A swinging lever on top of a film carriage shows how hard the film pulls. An inductive sensor reads it from above, and this part holds the sensor. Heights are from the carriage's top plate; distances run forward from the two fixing screws.

- Two M4 screws, 12 apart across, go into tapped holes in the plate.
- The sensor is M12 x 1, 45 long, upright, 77 forward and midway between the screws. Its face must be set 11 up, 2 mm above the lever, and locked by one nut.
- The lever swings between screws and sensor. It comes within 18 of the screws' line, and carries a spring post that reaches 28 up.
- The cover is 104 up inside.
- Motor vibration; the sensor weighs 25 g.
- 200 a year.

The bracket has to step over a moving post, so it is a Z: a foot, an upright and an arm. Two folds in 3 mm S235 strip, 24 wide, make it without welding; it is zinc plated.

The arm's underside is 34 up, which leaves 6 mm over the spring post. The upright begins 8 mm from the screws, so the lever passes it with 7 to spare. The foot is 18 long and takes both M4 screws in 4.5 holes; two screws across its width stop it from turning.

The arm is tapped M12 x 1, so the sensor is screwed down until its gap is right and then locked by the one nut on top. Three turns of thread are enough for 25 g. The arm runs 11 mm past the sensor's axis, leaving metal all round the hole. At 3 mm thick it is also stiff enough to hold the gap against vibration.

CAD program (OpenSCAD, mm):

```openscad
/* Sensor bracket, in the machine's coordinates: the top plate's upper face is at z = 1052, the fixing screws are at x = 328, and forward is -x. */

$fn = 96;

CLEAR_4 = 4.5;  // ISO 273 clearance hole
CAR_Z = [506, 1046];
CAR_T = 6;
Z_PLATE = CAR_Z[1] + CAR_T;
VANE_SENSOR = [251, 158];
SENSOR_FOOT = [[328, 152], [328, 164]];
SENSOR_Z = 1086;
SENSOR_T = 3;

x0 = VANE_SENSOR[0];
y = VANE_SENSOR[1];
foot = SENSOR_FOOT[0][0] - 11;
back = SENSOR_FOOT[1][0] + 7;
front = x0 - 11;
width = 24;

// Points of an arc from angle a to angle b.
function arc(centre, radius, a, b, steps = $fn / 4) =
    [for (i = [0 : steps])
        let (angle = a + (b - a) * i / steps)
        centre + radius * [cos(angle), sin(angle)]];

// Vertical through holes, centred on height z.
module holes(d, centres, z, length = 24) {
    for (centre = centres)
        translate([centre[0], centre[1], z])
            cylinder(d = d, h = length, center = true);
}

// Side view of the folded sheet, x to the right and z up; r is the inside radius of the folds.
module profile(t, r) {
    lower = [foot + r + t, Z_PLATE + r + t];
    upper = [foot - r, SENSOR_Z - r];
    polygon(concat(
        [[back, Z_PLATE]],
        arc(lower, r + t, 270, 180),
        arc(upper, r, 0, 90),
        [[front, SENSOR_Z], [front, SENSOR_Z + t]],
        arc(upper, r + t, 90, 0),
        arc(lower, r, 180, 270),
        [[back, Z_PLATE + t]]
    ));
}

module bracket() {
    difference() {
        translate([0, y + width / 2, 0])
            rotate([90, 0, 0])
                linear_extrude(width)
                    profile(SENSOR_T, SENSOR_T);
        holes(CLEAR_4, SENSOR_FOOT, Z_PLATE, 10);
        holes(12, [VANE_SENSOR], SENSOR_Z, 10);
    }
}

bracket();
```
